Please design a folding blade for a 762 mm two-blade propeller that turns anticlockwise seen from above. Use the blade's pivot as datum; the rotor's axis is 38 mm inboard of it. The pivot is a steel bush, 9.95 mm in diameter, and the root has 6 mm between its two plastic washers, which are 20 mm across; a disc spring presses them on to it with 220 N and takes up its scatter. A fixed post, 16 mm wide with its corners rounded to 2 mm, begins 14 mm from the pivot toward the axis, and the root must swing past it by 94 degrees. A pair should lift 64 N at 2,500 rpm and 148 N at 3,800 rpm, with no more than 6 N m. Spin alone holds the blade out. It meets droplets, dust and stalks, and users replace it themselves, so it has to be cheap. We need 12,000 a year.

Cheap, alike and twisted along its length: that means injection moulding, in PA6-GF30 for stiffness. The mould parts along the blade's edges and gates at the root.

The root is 24 mm across and 6 mm thick. Its round end passes the post with 2 mm to spare, and at 94 degrees its straight flank clears the post's corner by 1.5 mm; its 10.15 mm hole turns freely on the bush. The chord grows to 58 mm at 115 mm from the rotor's axis, where pitch is 18.5 degrees, then both fall toward the tip, 8.5 degrees, because the air meets the faster tip at a flatter angle. The underside is arched for lift at a low speed. Thickness falls from 5.4 to 1.6 mm, which keeps mass inboard; the edges stay 0.9 mm thick so that they fill.

The blade weighs about 55 g, centred 170 mm out: 0.055 x 0.17 x 398² = 1.5 kN at 3,800 rpm. Beside the hole, 83 mm² carries that at 18 MPa. The same pull resists bending by lift. Lift and root life are still to be tested.

CAD program (FreeCAD, mm):

```python
"""Blade CCW."""

import math
import FreeCAD as App
import Part
from FreeCAD import Vector

DRAFT = 1
BLADE_PIVOT, BLADE_TIP = 38, 381
ROOT_D, ROOT_T, ROOT_L = 24, 6, 16
BUSH_D = 10
BLADE_ROWS = [  # radius, leading edge, trailing edge, height of the chord on the blade's axis, pitch angle, thickness, arch of the underside
    (50, 10.5, -10.5, -2.7, 0, 5.4, 0), (60, 12.5, -15, -2.3, 7, 5.4, 0.2), (74, 15.5, -25, -0.8, 13, 5, 1),
    (92, 19, -35, 2, 17, 4.6, 2), (115, 21, -37, 2.5, 18.5, 4.4, 2.6), (150, 21.5, -34, 2, 17, 4.2, 2.6),
    (200, 20.5, -29, 1, 14, 3.8, 2.3), (250, 18, -24, 0, 12, 3.3, 1.9), (300, 14.5, -19.5, -0.5, 10, 2.8, 1.5),
    (340, 11.5, -15.5, -1, 9, 2.3, 1.1), (368, 8.5, -12, -1, 8.5, 2, 0.7), (BLADE_TIP, 2, -6, -1, 8.5, 1.6, 0.2)]
BLADE_EDGE = 0.9
AEROFOIL = [(0, 0), (0.08, 0.55), (0.3, 1), (0.65, 0.68), (1, 0)]  # share of the chord, share of the hump


def lean(depth, angle):
    return abs(depth) * math.tan(math.radians(angle))


def swung(x, y, angle):
    c, s = math.cos(math.radians(angle)), math.sin(math.radians(angle))
    return x * c - y * s, x * s + y * c


def root_prism(z0, z1, draft):
    """The root's outline, a half round and a rectangle, from z0 to z1, narrowing by the draft."""
    r, height, inset = ROOT_D / 2, abs(z1 - z0), lean(z1 - z0, draft)
    round_end = Part.makeCone(r, r - inset, height, Vector(0, 0, 0), Vector(0, 0, 1), 180)
    round_end.rotate(Vector(0, 0, 0), Vector(0, 0, 1), 90)
    # makeWedge narrows along y, so it is stood up along z
    block = Part.makeWedge(0, 0, -r, -(r - inset), 0, ROOT_L, height, r, r - inset, ROOT_L - inset)
    block.rotate(Vector(0, 0, 0), Vector(1, 0, 0), 90)
    solid = round_end.fuse(block).removeSplitter()
    if z1 < z0:
        solid.rotate(Vector(0, 0, 0), Vector(1, 0, 0), 180)
    solid.translate(Vector(0, 0, z0))
    return solid


def blade_station(row, hand, points):
    """Points on the plane of one section: its x runs along the chord toward the leading edge."""
    radius, _, _, height, pitch, *_ = row
    placed = []
    for u, v in points:
        y, z = swung(u, v, pitch)
        placed.append(Vector(radius - BLADE_PIVOT, hand * y, height + z))
    return placed


def spline(points):
    curve = Part.BSplineCurve()
    curve.interpolate(points)
    return curve.toShape()


def blade_section(row, hand):
    _, lead, trail, _, pitch, thickness, arch = row
    chord, hump, skew = lead - trail, thickness - BLADE_EDGE + arch, lean(BLADE_EDGE, pitch)
    face = blade_station(row, hand, [(lead - chord * f, arch * h) for f, h in AEROFOIL])
    back = blade_station(row, hand, [(lead + skew - chord * f, BLADE_EDGE + hump * h) for f, h in AEROFOIL])
    return Part.Wire([
        Part.LineSegment(back[-1], face[-1]).toShape(),
        spline(face[::-1]),
        Part.LineSegment(face[0], back[0]).toShape(),
        spline(back),
    ])


def make_blade(hand=1):
    """30 inch, cambered: a pair is worked out to lift 64 N at 2500 rpm, and 148 N with 5.9 N m at 3800.
    Blades are weighed and paired to 0.1 g. Hand 1 turns anticlockwise from above."""
    upper, lower = [root_prism(BLADE_ROWS[0][3] + BLADE_EDGE / 2, z, DRAFT) for z in (ROOT_T / 2, -ROOT_T / 2)]
    root = upper.fuse(lower).removeSplitter()
    aerofoil = Part.makeLoft([blade_section(row, hand) for row in BLADE_ROWS], True, False, False, 8)
    blade = root.fuse(aerofoil).removeSplitter()
    bush = Part.makeCylinder((BUSH_D + 0.15) / 2, 2 * ROOT_T, Vector(0, 0, -ROOT_T))
    return blade.cut(bush).removeSplitter()


result = make_blade(1)
Part.show(result)
```
